- A lifter parks on two legs that are pulled out before each lift. This part is the end of a leg that plugs into the lifter's arm.
- Datum: the arm's tip. The arm is a level 50 × 50 × 4 mm tube with a 42 mm bore.
- One M12 bolt enters through a clearance hole in the arm's top wall, 160 mm back from the tip. Nothing can be reached from below.
- Outside, the leg's post is 40 mm square tube, leaning outward at 30° from vertical. The two centrelines meet 20 mm beyond the tip.
- Parked, the ground pushes up with 0.6 kN, 225 mm beyond the tip.
- 400 a year, kept outdoors.

To slide by hand, the part needs a little play in the 42 mm bore, and 40 × 40 × 3 tube gives it without machining. It also matches the post. At the arm's tip the load bends it by 0.6 kN × 0.225 m = 135 N m, or about 29 MPa, so S355 has plenty in hand.

It is sawn 203 mm long on its centreline. That puts 183 mm inside the arm, 23 mm past the bolt, so the leg can't rock much. The outer end is mitred at 30°, half the 60° turn into the post, so both tubes meet on equal faces.

The bolt needs a captive nut. A 15 mm hole in the top wall centres the collar of an M12 weld nut from inside, and the bolt then pulls the stub up against the arm's roof. The inner end stays open and vents the leg in the zinc bath.

CAD program (CadQuery, mm):

```python
"""Leg stub. x runs outward from the lifter's middle, so the arm's tip is at x = 738; z = 0 is the stub's own centreline, with z up."""

from math import radians, tan
import cadquery as cq

WELD_HOLE = {8: 10.5, 10: 12.5, 12: 15}
LEG_BOLT_AT = 578
LEG = 40
LEG_WALL = 3
LEG_SPLAY = 30
STUB_FROM = 555
KNEE_X = 758


def stock(w, h, wall, start, end):
    """A length of hollow section along x (EN 10219, corner radius two walls)."""
    r = 2 * wall
    plane = cq.Workplane("YZ", origin=(start, 0, 0))
    outside = plane.rect(w, h).extrude(end - start).edges("|X").fillet(r)
    inside = plane.rect(w - 2 * wall, h - 2 * wall).extrude(end - start).edges("|X").fillet(r - wall)
    return outside.cut(inside)


tube = stock(LEG, LEG, LEG_WALL, STUB_FROM, KNEE_X + LEG)

bevel = LEG * tan(radians(45 - LEG_SPLAY / 2))
offcut = (
    cq.Workplane("XZ")
    .polyline([
        (KNEE_X - bevel, -LEG),
        (KNEE_X + 2 * LEG, -LEG),
        (KNEE_X + 2 * LEG, LEG),
        (KNEE_X + bevel, LEG),
    ])
    .close()
    .extrude(LEG, both=True)
)

hole = (
    cq.Workplane("XY", origin=(LEG_BOLT_AT, 0, LEG / 2))
    .circle(WELD_HOLE[12] / 2)
    .extrude(-LEG / 4)
)

result = tube.cut(offcut).cut(hole)
```
